Inside a robot arm's joint, a slowly turning cable tube needs support at its free end. Design the carrier for its bearing, 400 a year.

The bearing is 25 × 32 × 4 mm and sits on the joint's axis. Fixed 6 mm pillars end in the carrier's plane, 47 mm from the axis, at 80°, 180° and 280°. M3 screws pass through them and also hold a circuit board behind the carrier. Between an encoder ring in front and that board there is 4.9 mm of space; the pillars end 0.5 mm behind the ring, and the board stands on feet 0.4 mm high. The chamber round it is 114 mm across.

Leads must pass outside the bearing at 0° and 136°, between 35 and 45 mm from the axis, and an encoder reader at 230°, between 26 and 35 mm from it. The tube weighs under 100 g; count on 10 N along the axis when plugs are pushed in. The encoder ring must not be touched.

A flat plate as thick as the bearing, 4 mm, fits the 4.9 mm space and leaves a gap at each face. Round the bearing is a ring 38 mm across, 3 mm wide. Three arms run out to the pillars, each 8 mm wide with a round end and a 3.4 mm hole. A full disc would block the leads and the reader; here all three pass between the arms.

The arms aren't evenly spaced, so under 10 N those at 80° and 280° take 4.3 N each and the third 1.5 N. Over 28 mm of free length the first two bend 4.3 × 28³ / (3 × 69,000 × 43) = 0.01 mm, so the encoder ring stays clear.

6061-T6 plate is light and easy to bore. The outline is laser-cut. The seat is then bored to 31.98 mm, so that the bearing presses in, because a laser edge isn't round enough for that. The screw holes are drilled.

The part in CadQuery (millimetres):

```python
"""Large spider. Carries the cable tube's bearing, and the driver with its encoder readers.

The origin is on the joint's axis, 79 mm in front of the plate; z points to the front."""

import cadquery as cq

CLEAR = {3: 3.4, 4: 4.5, 5: 5.5, 6: 6.6, 8: 9, 10: 11, 12: 13.5}  # ISO 273 medium
SPIDER_T = 4
BRAKE_LUGS = (80, 180, 280)

low = -33.5
stator = 85
stack = 13
winding = 5.5
brake = 12
bearing = 32

shelf_z = low - 4 - stack - winding
hub_end = shelf_z - brake - 3
spider_z = hub_end - 8 - SPIDER_T  # The back of the plate that carries the cable tube's bearing.
screw_r = stator / 2 + 4.5

plate = cq.Workplane("XY", origin=(0, 0, spider_z))

# One arm along x, with its brake screw's hole
arm = (
    plate.center(screw_r / 2, 0)
    .slot2D(screw_r + 8, 8)
    .moveTo(screw_r / 2, 0)
    .circle(CLEAR[3] / 2)
    .extrude(SPIDER_T)
)

spider = plate.circle(bearing / 2 + 3).extrude(SPIDER_T)
for a in BRAKE_LUGS:
    spider = spider.union(arm.rotate((0, 0, 0), (0, 0, 1), a))

# The bearing's seat
spider = spider.cut(plate.circle(bearing / 2 - 0.01).extrude(SPIDER_T))

result = spider
```
